This part joins a drone's arm, leg and frame stub. The arm folds down by hand. 800 a year; outdoors, pesticide.

Datum: x outward from the fold pin, z from the stub's axis.
- Stub: 38 mm, ends at x = -18.5; 3.4 mm cross hole at (-23, -4.5). A separate cap clamps it from above, with M3 screws at x = -61 and -33, y = ±25.
- Pin: 6 mm, at z = -14. Arm knuckle: 36 mm wide.
- Spread, the arm's flat face stops at x = -1, from z = -4.5 to 29. Thrust presses it there with 860 N.
- Folded, it lands on a 34 x 10 x 5 mm buffer at z = -30.
- A latch, 9 mm wide, hooks a 4 mm pin at (-8, 23); its nose reaches x = -19.3.
- An 18 mm motor socket comes through at z = 2.
- Leg: flat head at z = -25, M4 bolts at x = -58 and -24, y = ±15; tenon 13.6 mm wide and 2.5 mm high, from x = -52 to -21.5.

Many neighbours meet here, 800 times a year, so one moulding is worth its tool. I choose PA6-GF30, parted on the arm's upright middle plane, with slides from above, below and outside.

The inner end is a cradle with 3 mm of wall under the stub. It stops 0.7 mm below the stub's axis, so the cap's screws grip the stub before the halves meet. Four bosses take headed M3 inserts from below. Screws from both sides key the stub.

The outer end is a fork with a gap of 36.4 mm, 0.2 mm clear on each side of the knuckle. Its cheeks are 5.3 mm thick at the pin: 430 N on 6 × 5.3 mm of bore is 14 MPa. The pin's holes are drilled in line after moulding. The fork's 3.5 mm back wall has openings for motor socket and latch, and backs the buffer.

The leg's seat has a mortise with 0.1 mm of play round the tenon, and four pockets for M4 inserts.

The model, in CadQuery:

```python
"""Joint body."""

import math
import cadquery as cq

FOLD_DROP = 14
DRAFT, CORE_DRAFT = 1, 0.6
LIMITER_D = 5
LIMITER_SINK_D = 8.8
M4_INSERT_D = 5
M4_INSERT_L = 8
STUB_D = 38
SNOUT_D = 18
SNOUT_Z = 2
PIN = (0, -FOLD_DROP)
PIN_D = 6
BODY_FROM, BODY_R, SPLIT_GAP = -68, 22, 0.7
BOSS_X = (-61, -33)
BOSS_Y = 25
BOSS_D = 11
BOSS_H = 11
FORK_BACK, FORK_WALL, FORK_HALF, FORK_GAP, FORK_TOP, FORK_BOTTOM, FORK_EYE_R = -18, 3.5, 23, 18.2, 29, -34, 8.5
FORK_DIMPLES = ((-13.5, -28.5, 3), (-7, -28.5, 4.5))  # x, z, diameter
STOP_X, STOP_FROM, SNOUT_WAY_D, HOOK_WAY_Z = -1, -4.5, SNOUT_D + 0.8, 22
BUFFER_Z = -30
LEG_SEAT_Z = -25
LEG_EAR_W = 11
LEG_EAR_HALF = 20
LEG_BOLT_X = (-58, -24)
LEG_BOLT_Y = 15
TENON = (-52, -21.5, 6.8)
TENON_H = 2.5
TENON_PLAY = 0.1
STUB_KEY, STUB_KEY_SEAT = (-23, -4.5), 24.5
NUT_SEAT = -6
CATCH = (-8, 23)
CATCH_D = 4
CATCH_RIB = 10
CATCH_RIB_Z = 18.5
CHANNEL_HALF = 4.8
LEG_HALF = 9.9
INSERT_SHORT = 1


def tan(angle):
    return math.tan(math.radians(angle))


def directions(points, k):
    """The directions of the sides into and out of a corner."""
    before, corner, after = (cq.Vector(*points[i % len(points)][:2]) for i in (k - 1, k, k + 1))
    return (corner - before).normalized(), (after - corner).normalized()


def outline(plane, offset, points):
    """A closed wire through corners (x, y) or (x, y, radius)."""
    sketch = cq.Workplane(plane).workplane(offset=offset)
    for k, p in enumerate(points):
        corner, radius = cq.Vector(*p[:2]), p[2] if len(p) > 2 else 0
        a, b = directions(points, k)
        half_turn = a.getAngle(b) / 2
        start = corner - a * (radius * math.tan(half_turn))
        sketch = sketch.lineTo(start.x, start.y) if k else sketch.moveTo(start.x, start.y)
        if radius > 0:
            middle = corner + (b - a).normalized() * (radius * (1 / math.cos(half_turn) - 1))
            end = corner + b * (radius * math.tan(half_turn))
            sketch = sketch.threePointArc((middle.x, middle.y), (end.x, end.y))
    return sketch.close()


def inset(points, by):
    """The corners of an anticlockwise outline whose sides move inward, all alike."""
    moved = []
    for k, p in enumerate(points):
        a, b = directions(points, k)
        turn = a.cross(b).z
        corner = cq.Vector(*p[:2]) + (b - a) * (by / turn)
        rounded = len(p) > 2 and p[2] > 0
        moved.append((corner.x, corner.y, *([p[2] - by * math.copysign(1, turn)] if rounded else [])))
    return moved


def box_corners(x0, x1, y0, y1, radius=0):
    return [(x0, y0, radius), (x1, y0, radius), (x1, y1, radius), (x0, y1, radius)]


def drafted(plane, offset, points, length, draft):
    """An anticlockwise outline drawn out with draft and sharp corners kept sharp."""
    near = outline(plane, offset, points).val()
    far = outline(plane, offset + length, inset(points, length * tan(draft))).val()
    return cq.Workplane(obj=cq.Solid.makeLoft([near, far]))


def flank(points, half, draft=DRAFT):
    """A side view (x, z) drawn out to both sides of the parting y = 0, with draft."""
    return drafted("XZ", 0, points, half, draft).mirror("XZ", union=True)


def flank_disc(at, radius, half):
    return cq.Workplane("XZ").pushPoints([at]).circle(radius).extrude(half, both=True, taper=DRAFT)


def rod_x(d, x0, x1):
    """A round along x."""
    return cq.Workplane("YZ", origin=(x0, 0, 0)).circle(d / 2).extrude(x1 - x0)


CAP_BOSSES = [(x, y) for x in BOSS_X for y in (-BOSS_Y, BOSS_Y)]
LEG_BOLTS = [(x, y) for x in LEG_BOLT_X for y in (-LEG_BOLT_Y, LEG_BOLT_Y)]


def tenon_corners():
    """The tenon that locates a leg under the joint body."""
    return box_corners(*TENON[:2], -TENON[2], TENON[2], 2)


def joint_body_form():
    """The joint body between its two mould halves, before the slides hollow it."""
    form = rod_x(2 * BODY_R, BODY_FROM - 1, FORK_BACK + 1)
    form = form.intersect(flank(box_corners(BODY_FROM, FORK_BACK + 2, -30, 30), 30))
    for x in BOSS_X:
        boss = flank(box_corners(x - BOSS_D / 2 - 0.5, x + BOSS_D / 2 + 0.5, -BOSS_H - 0.5, 2), BOSS_Y + BOSS_D / 2)
        form = form.union(boss.edges("|Z and (>Y or <Y)").fillet(BOSS_D / 2 - 0.5))
    form = form.union(flank_disc(STUB_KEY, 3.6, STUB_KEY_SEAT))
    form = form.union(flank(box_corners(LEG_BOLT_X[0], FORK_BACK + 1, LEG_SEAT_Z - 0.5, -12), LEG_HALF))
    for x, reach in zip(LEG_BOLT_X, (0, 2)):  # the blocks over the leg's ears; the outer one runs into the fork
        form = form.union(flank(box_corners(x - LEG_EAR_W / 2, x + LEG_EAR_W / 2 + reach, LEG_SEAT_Z - 0.5, -8.5), LEG_EAR_HALF))
    form = form.union(flank([(FORK_BACK, FORK_BOTTOM - 1, 4), (-3, FORK_BOTTOM - 1, 4), (0, -FOLD_DROP), (0, FORK_TOP), (FORK_BACK, FORK_TOP, 5)], FORK_HALF))
    form = form.union(flank(box_corners(FORK_BACK + 0.2, STOP_X, FORK_BOTTOM - 1, BUFFER_Z), 3.5))  # a pad for the gate
    form = form.union(flank_disc(PIN, FORK_EYE_R, FORK_HALF + 0.5))
    panel = [(FORK_BACK + 3.5, -9, 1), (-10.5, -9, 1), (-7, 4, 25), (-5.5, CATCH[1] - 4.5, 1.5), (FORK_BACK + 3.5, CATCH[1] - 4.5, 7)]
    for side in (-1, 1):
        face = side * (FORK_HALF - 1.5)
        form = form.cut(outline("XZ", face, panel).extrude(side * 1.6))
        for x, z, d in FORK_DIMPLES:
            form = form.cut(cq.Workplane("XZ").workplane(offset=face).pushPoints([(x, z)]).circle(d / 2).extrude(side * 1.6))
    return form


def joint_body_slides():
    """The cradle from above, the leg's seat and the nuts' seats from below, and the fork from outside."""
    far = 50

    cradle = rod_x(STUB_D, BODY_FROM - 5, 0)
    cradle = cradle.union(outline("XZ", 0, box_corners(BODY_FROM - 5, 0, -SPLIT_GAP, far)).extrude(33, both=True))
    end = cq.Plane((FORK_BACK - 0.1, 0, 0), (0, 1, 0), (1, 0, -tan(CORE_DRAFT)))
    cradle = cradle.cut(cq.Workplane(end).rect(200, 200).extrude(100))
    cradle = cradle.union(cq.Workplane("XY", origin=(0, 0, NUT_SEAT)).pushPoints(CAP_BOSSES).circle(LIMITER_D / 2).extrude(-NUT_SEAT))

    pocket = outline("XY", LEG_SEAT_Z, box_corners(LEG_BOLT_X[0] - LEG_EAR_W / 2 - 1, FORK_BACK - 0.3, -LEG_EAR_HALF - 1, LEG_EAR_HALF + 1)).extrude(-far)
    mortise = inset(tenon_corners(), -TENON_PLAY)
    pocket = pocket.union(outline("XY", LEG_SEAT_Z, mortise).extrude(TENON_H + 0.5, taper=CORE_DRAFT))
    pocket = pocket.union(
        cq.Workplane("XY", origin=(0, 0, LEG_SEAT_Z)).pushPoints(LEG_BOLTS).circle(M4_INSERT_D / 2).extrude(M4_INSERT_L + INSERT_SHORT)
    )
    for x in LEG_BOLT_X:  # cores out the blocks between the inserts
        for side in (-1, 1):
            core = box_corners(x - 2.5, x + 2.5, *sorted((side * 8.1, side * 10.5)))
            pocket = pocket.union(outline("XY", LEG_SEAT_Z, core).extrude(5, taper=CORE_DRAFT))
    pocket = pocket.union(outline("XY", LEG_SEAT_Z, box_corners(LEG_BOLT_X[0] - 2, LEG_BOLT_X[0] + 2, -9, 9)).extrude(TENON_H, taper=CORE_DRAFT))
    for x, y in CAP_BOSSES:
        seat = cq.Solid.makeCone(
            LIMITER_SINK_D / 2, LIMITER_SINK_D / 2 + far * tan(CORE_DRAFT), far, cq.Vector(x, y, NUT_SEAT), cq.Vector(0, 0, -1)
        )
        pocket = pocket.union(cq.Workplane(obj=seat))

    gap = FORK_GAP - 0.15
    half = [
        (gap, -45),
        (gap, FORK_TOP - 3.5),
        (CATCH_RIB, FORK_TOP - 3.5),
        (CATCH_RIB, CATCH_RIB_Z),  # leaves a rib under the catch pin on each side of the hook
        (CHANNEL_HALF, CATCH_RIB_Z),
        (CHANNEL_HALF, 40),
    ]
    fork = drafted("YZ", FORK_BACK + FORK_WALL, [*half, *[(-y, z) for y, z in half[::-1]]], far, -CORE_DRAFT)
    fork = fork.union(outline("YZ", STOP_X, box_corners(-30, 30, STOP_FROM, 42)).extrude(far))
    mouth = [(FORK_EYE_R - 2, FORK_GAP), (FORK_EYE_R + 0.5, FORK_GAP + 1.2), (far, FORK_GAP + 1.5)]
    fork = fork.union(outline("XY", -FOLD_DROP, [*mouth, *[(x, -y) for x, y in mouth[::-1]]]).extrude(FORK_EYE_R, both=True))  # the cheeks' lead-in
    fork = fork.union(
        drafted("YZ", FORK_BACK - 0.5, box_corners(-CHANNEL_HALF + 0.05, CHANNEL_HALF - 0.05, HOOK_WAY_Z, 39.9), FORK_WALL + 1, -CORE_DRAFT)
    )
    # cores out the wall in front of the leg's block
    core = [(5, LEG_SEAT_Z + 1, 1), (16.5, LEG_SEAT_Z + 1, 1), (16.5, -14, 1), (5, -21, 1)]
    core = drafted("YZ", FORK_BACK + 0.5, core, FORK_WALL, -CORE_DRAFT)
    fork = fork.union(core).union(core.mirror("XZ"))
    length = 0.5 - FORK_BACK
    snout_way = cq.Solid.makeCone(
        SNOUT_WAY_D / 2, SNOUT_WAY_D / 2 + length * tan(DRAFT), length, cq.Vector(FORK_BACK - 0.5, 0, SNOUT_Z), cq.Vector(1, 0, 0)
    )
    fork = fork.union(cq.Workplane(obj=snout_way))
    return {"+Z": cradle, "-Z": pocket, "+X": fork}


body = joint_body_form()
for slide in joint_body_slides().values():
    body = body.cut(slide)
for at, d in ((PIN, PIN_D), (CATCH, CATCH_D), (STUB_KEY, 3)):
    body = body.cut(cq.Workplane("XZ").pushPoints([at]).circle(d / 2).extrude(60, both=True))

result = body
```
